A threaded collar locks each folding arm on the drone, and vibration could undo it. Design the piece that stops this: it should click past as the collar is tightened, then hold until someone releases it with a thumb. 400 a year, used wet.

Origin: the body's face on the arm's axis, outward positive. The collar starts 4 mm out. It has 28 lengthwise grooves, about 3.1 mm wide where you can reach them, with floors 26.4 mm from the axis and rib tops at 27.6. The body's underside is 29 mm below the axis. In it is an open recess with two seats, 24 mm below the axis, at 38.5 and 49.5 mm inboard, and at least 5.5 mm of room round the centre of each. M5 screws enter there from below to hold another part, and may hold yours as well.

A flat finger with a tooth does it in one piece. I sinter it in nylon, built flat, so that the layers run along the finger as it bends.

The foot is 7.5 mm thick, reaches up into the recess to the seats, and is held by the two M5 screws that are there anyway. From it a finger 12 wide and 2.2 thick runs out under the body, 0.3 mm clear of it, to 16 mm past the face. A thumb can't draw a plain tip down there: it lies under the collar, about 1.6 mm from its ribs, which lets in no more than a nail. So the last 8 mm of the finger widen from 12 to 44 mm, and a flat ear stands out on each side, with 12 mm of room above its end for the thumb.

The tooth stands 5.5 to 9.5 mm out, with its crest 26.6 mm from the axis, 0.2 clear of the groove's floor. To pass a rib it drops about 1 mm. Over 41 mm of free length that strains the nylon by only 0.2% and takes about 1 N. One flank is square and meets the rib when the collar tries to loosen. The other is a ramp, which rides over as it is tightened.

CAD program (CadQuery, mm):

```python
"""Collar pawl. A springy finger; x runs outward from the body's face along the arm's axis, and z points up. Its tooth clicks over the collar's ribs as this is tightened, and bars the way back until it is drawn down"""

import cadquery as cq

STUB_SCREWS = (-38.5, -49.5)
STUB_SCREW_SEAT = -24
COLLAR_GROOVE_W = 2.4
COLLAR_GROOVE_R = 26.4
PAWL_W, PAWL_T, PAWL_FOOT_T, PAWL_TOOTH, PAWL_TIP = 12, 2.2, 7.5, (5.5, 9.5), 16  # under the body
PAWL_EARS_W, PAWL_EARS_L = 44, 8  # across both ears at the tip, by which a thumb draws it down
CLEARANCE = {3: 3.4, 4: 4.5, 5: 5.5, 6: 6.6}


def faceted(sides):
    """The solid bounded by these flat sides, each given by its corners in order."""
    faces = [cq.Face.makeFromWires(cq.Wire.makePolygon([cq.Vector(*p) for p in side], close=True)) for side in sides]
    return cq.Workplane(obj=cq.Solid.makeSolid(cq.Shell.makeShell(faces)))


PAWL_BACK = STUB_SCREW_SEAT - PAWL_FOOT_T

face, crest, (start, end) = PAWL_BACK + PAWL_T, -COLLAR_GROOVE_R - 0.2, PAWL_TOOTH
half = COLLAR_GROOVE_W / 2 + 0.1

back = cq.Workplane("XY", origin=(0, 0, PAWL_BACK))
foot = (
    back.center(sum(STUB_SCREWS) / 2, 0)
    .slot2D(STUB_SCREWS[0] - STUB_SCREWS[1] + 10, 10)
    .extrude(PAWL_FOOT_T)
)
arm = (
    back.center((STUB_SCREWS[0] + PAWL_TIP) / 2, 0)
    .rect(PAWL_TIP - STUB_SCREWS[0], PAWL_W)
    .extrude(PAWL_T)
    .edges("|Z")
    .fillet(3)
)
ears = (
    back.center(PAWL_TIP - PAWL_EARS_L / 2, 0)
    .rect(PAWL_EARS_L, PAWL_EARS_W)
    .extrude(PAWL_T)
    .edges("|Z")
    .fillet(3)
)

section = [(-half, face - 1), (-half, crest), (0.6 - half, crest), (3 * half, face + 0.6), (3 * half, face - 1)]  # square toward the loosening rib, a ramp toward the other
a0, b0, c0, d0, e0 = [(start, y, z) for y, z in section]
a1, b1, c1, d1, e1 = [(end, y, z) for y, z in section]
p, q = [(PAWL_TIP - 1.5, y, face - 0.5) for y in (-half, 3 * half)]
tooth = faceted([
    (a0, b0, c0, d0, e0),
    (a0, a1, p, b1, b0),
    (b0, b1, c1, c0),
    (c0, c1, d1, d0),
    (d0, d1, q, e1, e0),
    (a0, e0, e1, a1),
    (a1, e1, q, p),
    (b1, p, q, c1),
    (c1, q, d1),
])

screws = back.pushPoints([(along, 0) for along in STUB_SCREWS]).circle(CLEARANCE[5] / 2).extrude(PAWL_FOOT_T)

result = foot.union(arm).union(ears).union(tooth).cut(screws)
```
